- Leads heat from the transistors of a motor drive board into the aluminium housing of a robot joint. Allow 10 W.
- Datum: the housing's flat shelf, and the motor axis. x points toward the transistors.
- Board: underside 22 mm above the shelf. The transistors cover x = 31 to 45 mm and 23.5 mm to each side. A soft gap pad (3 W/mK), 1 mm thick when pressed, goes between.
- A brake plate lies on the shelf: 80 mm across, 2 mm thick, with 8 mm wide ears at 45°.
- A 58 mm code disc spins round the axis under the board. Brake lever arms move up to x = 28.9 mm.
- A brake ring, 60 mm across, slides along the axis between 0.5 and 8 mm above the shelf. It can stray 0.3 mm sideways.
- Motor leads climb beyond x = 48 mm.
- The shelf may be tapped 6 mm deep. A slot for the motor leads cuts through it, 7 to 17 mm to one side of the x axis.
- 3,000 a year.

The heat has to cross 21 mm from shelf to pad, past a brake plate that covers much of the shelf. I make a solid block, 14.5 × 53 mm, from x = 31 to 45.5 mm. That leaves 2 mm to the code disc, 2.5 mm to the leads and 1 mm to the brake ring. The ring's 0.3 mm of stray and 0.2 mm of play round the screws take half of that last gap, so 0.5 mm remains at worst. With its inner face only 0.5 mm further in, the block could rub on the ring and hinder the brake, so that face stops at the edge of the pad.

6061 conducts well and mills easily. Across the full block, 10 W costs only 10 × 0.018 / (167 × 0.000769) = 1.4 K. The last 3 mm are a smaller foot, with 310 mm² on the shelf beside the slot, and cost 10 × 0.003 / (167 × 0.00031) = 0.6 K more. The pad, at over 5 K, matters more, so the top is flat apart from two screw holes.

Underneath, a step 3 mm high clears the brake plate by 1 mm. It follows a radius of 40.6 mm, and also runs straight at x = 35 mm to pass the ears. What remains is a foot along the outer edge, widest at both ends.

Two M3 screws stand at those ends, 44 mm apart, and press the foot onto the shelf. Their heads sit in 6 mm deep counterbores, below the pad.

The model, in CadQuery:

```python
"""Heat bridge. Leads the heat of a large joint's transistors from a gap pad under the board into the housing; it steps over the brake plate.

z = 0 is the face of the link that the joint drives; the shelf lies at z = 90."""

import cadquery as cq

CLEARANCE = {3: 3.4}
CAP_HEAD = {3: 5.5}  # ISO 4762

preload_t, disc_r = 2, 38
shelf = 90
drive_board_z = shelf + preload_t + 20

HEAT_BRIDGE, HEAT_BRIDGE_X, HEAT_SCREWS, GAP_PAD = (14.5, 53), 38, (41, 22), (14, 47, 1)
HEAT_TOP, HEAT_SCREW_Z, HEAT_STEP = drive_board_z - GAP_PAD[2], shelf + 15, preload_t + 1

bridge = (
    cq.Workplane("XY", origin=(HEAT_BRIDGE_X - GAP_PAD[0] / 2, 0, shelf))  # the inner face is flush with the pad, and 1 clear of the brake's ring
    .box(*HEAT_BRIDGE, HEAT_TOP - shelf, centered=(False, True, False))
    .edges("|Z")
    .fillet(3)
)

disc_step = cq.Workplane("XY", origin=(0, 0, shelf)).circle(disc_r + 2.6).extrude(HEAT_STEP)
inner_step = cq.Workplane("XY", origin=(0, 0, shelf)).rect(2 * (HEAT_BRIDGE_X - 3), 2 * HEAT_BRIDGE[1]).extrude(HEAT_STEP)
bridge = bridge.cut(disc_step).cut(inner_step)

result = (
    bridge.faces(">Z")
    .workplane(origin=(0, 0, HEAT_TOP))
    .pushPoints([(HEAT_SCREWS[0], side * HEAT_SCREWS[1]) for side in (1, -1)])
    .cboreHole(CLEARANCE[3], CAP_HEAD[3] + 0.5, HEAT_TOP - HEAT_SCREW_Z)
)
```
